Two posts join a pair of flat rings into a rigid cage for the fingers of a high-current plug-in contact.

What the post must do:
- Keep the rings' facing sides 36 mm apart and parallel, permanently.
- Fit a 3.1 mm hole in each ring. The rings are 2 mm thick and the two holes are in line.
- Carry 100 N along its length, in case the contact is pushed onto its arm by the rear ring.
- Stay non-magnetic, since it stands beside a 630 A alternating current.

Room, measured from the holes' common axis: moving fingers pass 4.2 mm away on both sides, and a coil spring lies 3 mm away on the outer side. Beyond the outer face of the rear ring there is 1.5 mm.

Indoor air, no maintenance. The yearly need is 120,000.

The spacing has to be permanent and fit in 1.5 mm beyond the ring, which rules out a nut. I turn a tenon on each end of 5 mm bar and rivet it over. The bar is annealed 304: non-magnetic, and soft enough to upset without cracking.

The shoulders, 36 mm apart, set the rings' distance. A 5 mm body gives them a seat round the 3.1 mm hole and leaves 1.7 mm to the fingers on each side; a 0.2 mm chamfer breaks their edge. Each 3 mm tenon fills the ring's 2 mm thickness and ends in a head 5 mm across and 1 mm high, rounded by 0.8 mm. That head takes about 2.5 mm of extra tenon before riveting.

At 100 N the tenon sees 14 MPa, so room and riveting settle the sizes, not strength. Both ends are alike, so the post can't be fitted the wrong way round.

The model, in FreeCAD:

```python
"""Post. As riveted; z = 0 is its middle."""

import FreeCAD as App
import Part
from FreeCAD import Vector

RING_T = 2
FRONT_RING_Y, REAR_RING_Y = 17.5, 55.5
POST_D = 5
POST_CHAMFER = 0.2
POST_L = REAR_RING_Y - FRONT_RING_Y - RING_T
TENON_D = 3
HEAD_D, HEAD_H, HEAD_FILLET = 5, 1, 0.8


def top_edge(shape):
    return max(shape.Edges, key=lambda e: e.CenterOfMass.z)


half = Part.makeCylinder(POST_D / 2, POST_L / 2)
half = half.makeChamfer(POST_CHAMFER, [top_edge(half)])
tenon = Part.makeCylinder(TENON_D / 2, RING_T, Vector(0, 0, POST_L / 2))
head = Part.makeCylinder(HEAD_D / 2, HEAD_H, Vector(0, 0, POST_L / 2 + RING_T))
head = head.makeFillet(HEAD_FILLET, [top_edge(head)])
half = half.multiFuse([tenon, head])
post = half.fuse(half.mirror(Vector(0, 0, 0), Vector(0, 0, 1)))

result = post
Part.show(result)
```
